This shaft takes the motor's torque into a right-angle gearbox. Stations run from the point where the gear axes cross, toward the motor.

- Bevel gear: 12 mm bore, front face at 16.7, back at 25.5, with a 4 × 4 × 8 key let 2.5 mm into the shaft and an M4 screw in the shaft's end.
- Shim from 25.5 to 26, with a 12 mm bore, which sets the gears' mesh.
- Spacer from 26 to 34, then two angular-contact bearings to 52, all with a 20 mm bore.
- Lip seal for a 22 mm track, from 55 to 62. Grease lies on the gear's side.
- Motor shaft: 14 mm, tip at 52, motor face at 82.
- Clamp ring: 18 mm bore, from 67 to 78. Its M4 screw crosses at 72.5, with its axis 10.4 mm from ours.

The motor must slide in and out. Peak torque is 4.5 N m and top speed 6,000 rpm. 2,000 a year.

One turned piece of 42CrMo4 steps up from the 12 mm gear seat to 20 mm for the bearings and a 24 mm collar that stops them, then down to the 22 mm seal track. The seats are ground. The seal track is induction hardened to at least 55 HRC, about 1 mm deep, and then plunge ground: at 6,000 rpm it rubs at 6.9 m/s, which calls for 55 HRC, and tempered 42CrMo4 has only about 30. The hardened band runs from 55 to 60. That covers the lip, which runs near 57, and leaves 3 mm for the hardness to fade before the jaws' slit, so that the jaws stay tough. Hardening can warp the hub, so the seats and the bore are finished after it.

The motor end is bored 14 mm to station 51, leaving 1 mm beyond the shaft's tip. The bore is blind, so grease can't pass through the hub.

A 1 mm slit right across makes two jaws, 2 mm thick under the clamp ring. It starts at 63, clear of the seal, and runs through the 20 mm shoulder that stops the ring. The jaws are thus 15.5 mm long and close more easily than if they began at the ring.

The clamp screw's thread comes within 8.4 mm of the axis, inside the hub's 9 mm radius. A round recess with its floor at 8.1 mm lets it pass, and so keeps the ring from wandering. The gear's keyway is open at the shaft's end.

The model, in build123d:

```python
"""Input hub."""

import math
from build123d import *

EDGE = 0.5
SLIDE = 0.02
PITCH = {2: 0.4, 2.5: 0.45, 3: 0.5, 4: 0.7, 5: 0.8}
MOTOR_SHAFT = 14
CLAMP_AT = 67
CLAMP_BORE = 18
CLAMP_W = 11
HUB_END, HUB_FLOOR, HUB_SLIT, HUB_FLAT, HUB_FLAT_W = 78.5, 51, 1, 8.1, 6
HUB_SLIT_AT, HUB_STOP = 63, 20  # the slit runs on through the collar that stops the clamp ring, so that the jaws close easily
BEVEL_BEARING, BEVEL_COLLAR = (20, 37, 9), 24  # 7904
HUB_BEARING_AT = 34
INPUT_SEAL, INPUT_SEAL_AT = (22, 35, 7), 55
BEVEL_FRONT = 16.7
BEVEL_BACK = 25.5
BEVEL_BORE = 12
GEAR_SEAT_END, GEAR_SHOULDER, GEAR_THREAD = 17, 26.5, 9
KEY = 4
KEY_L = 8
KEY_IN_SHAFT = 2.5
BOTTOM = (Align.CENTER, Align.CENTER, Align.MIN)


def half_section(corners):
    """(radius, z) points of a closed list of corners, each (diameter, z) or (diameter, z, chamfer)."""
    plain = [Vector(c[0] / 2, c[1]) for c in corners]
    points = []
    for k, (corner, p) in enumerate(zip(corners, plain)):
        beside = (plain[k - 1], plain[(k + 1) % len(plain)])
        points += [p + (q - p).normalized() * corner[2] for q in beside] if len(corner) > 2 else [p]
    return [(p.X, p.Y) for p in points]


def turned(corners):
    """The sketch that is revolved about z for a round piece."""
    with BuildSketch(Plane.XZ) as sketch:
        with BuildLine():
            Polyline(*half_section(corners), close=True)
        make_face()
    return sketch.sketch


def point_of(diameter):
    """Length of a 140 degree drill point."""
    return diameter / 2 * math.tan(math.radians(20))


def drill_depth(size, thread):
    return thread + 2 * PITCH[size]


def tapped(size, thread):
    """A blind tapped hole from z = 0 down."""
    core, depth = size - PITCH[size], drill_depth(size, thread)
    with BuildPart() as hole:
        revolve(turned([(0, 0), (size, 0), (size, -thread), (core, -thread), (core, -depth), (0, -depth - point_of(core))]), Axis.Z)
    return hole.part


HUB_COLLAR_AT = HUB_BEARING_AT + 2 * BEVEL_BEARING[2]
GEAR_SEAT = [(BEVEL_BORE - SLIDE, GEAR_SEAT_END, EDGE), (BEVEL_BORE - SLIDE, GEAR_SHOULDER), (BEVEL_BEARING[0], GEAR_SHOULDER, EDGE)]
TRACK_END = INPUT_SEAL_AT + INPUT_SEAL[2]  # the track is induction hardened from 55 to 60, to at least 55 HRC, then plunge ground
HUB_TURNED = [(0, GEAR_SEAT_END), *GEAR_SEAT, (BEVEL_BEARING[0], HUB_COLLAR_AT), (BEVEL_COLLAR, HUB_COLLAR_AT, 0.3), (BEVEL_COLLAR, HUB_COLLAR_AT + 2, 0.3),
              (INPUT_SEAL[0], HUB_COLLAR_AT + 2), (INPUT_SEAL[0], TRACK_END), (HUB_STOP, HUB_SLIT_AT), (HUB_STOP, CLAMP_AT, 0.2),
              (CLAMP_BORE - SLIDE, CLAMP_AT), (CLAMP_BORE - SLIDE, HUB_END, 0.3), (MOTOR_SHAFT, HUB_END, EDGE), (MOTOR_SHAFT, HUB_FLOOR), (0, HUB_FLOOR)]
KEY_AT = (BEVEL_FRONT + BEVEL_BACK) / 2 + 0.4


def keyway():
    """The gear seat's keyway on +y, open to the shaft's end."""
    with BuildPart() as way:
        with BuildSketch(Plane.XZ.offset(KEY_IN_SHAFT - BEVEL_BORE / 2)):
            with Locations((0, KEY_AT - KEY_L / 2)):
                SlotOverall(2 * KEY_L, KEY, rotation=90)
        extrude(amount=-KEY)
    return way.part


with BuildPart() as hub:
    revolve(turned(HUB_TURNED), Axis.Z)
    add(keyway(), mode=Mode.SUBTRACT)
    with Locations(Pos(0, 0, GEAR_SEAT_END) * Rot(180, 0, 0)):
        add(tapped(4, GEAR_THREAD), mode=Mode.SUBTRACT)
    with Locations((0, 0, HUB_SLIT_AT)):
        Box(2 * CLAMP_BORE, HUB_SLIT, HUB_END, align=BOTTOM, mode=Mode.SUBTRACT)
    with BuildSketch(Plane.XZ):  # the clamp screw lies in this recess
        with Locations((HUB_FLAT + HUB_FLAT_W / 2, CLAMP_AT + CLAMP_W / 2)):
            Circle(HUB_FLAT_W / 2)
    extrude(amount=CLAMP_BORE, both=True, mode=Mode.SUBTRACT)

result = hub.part
```
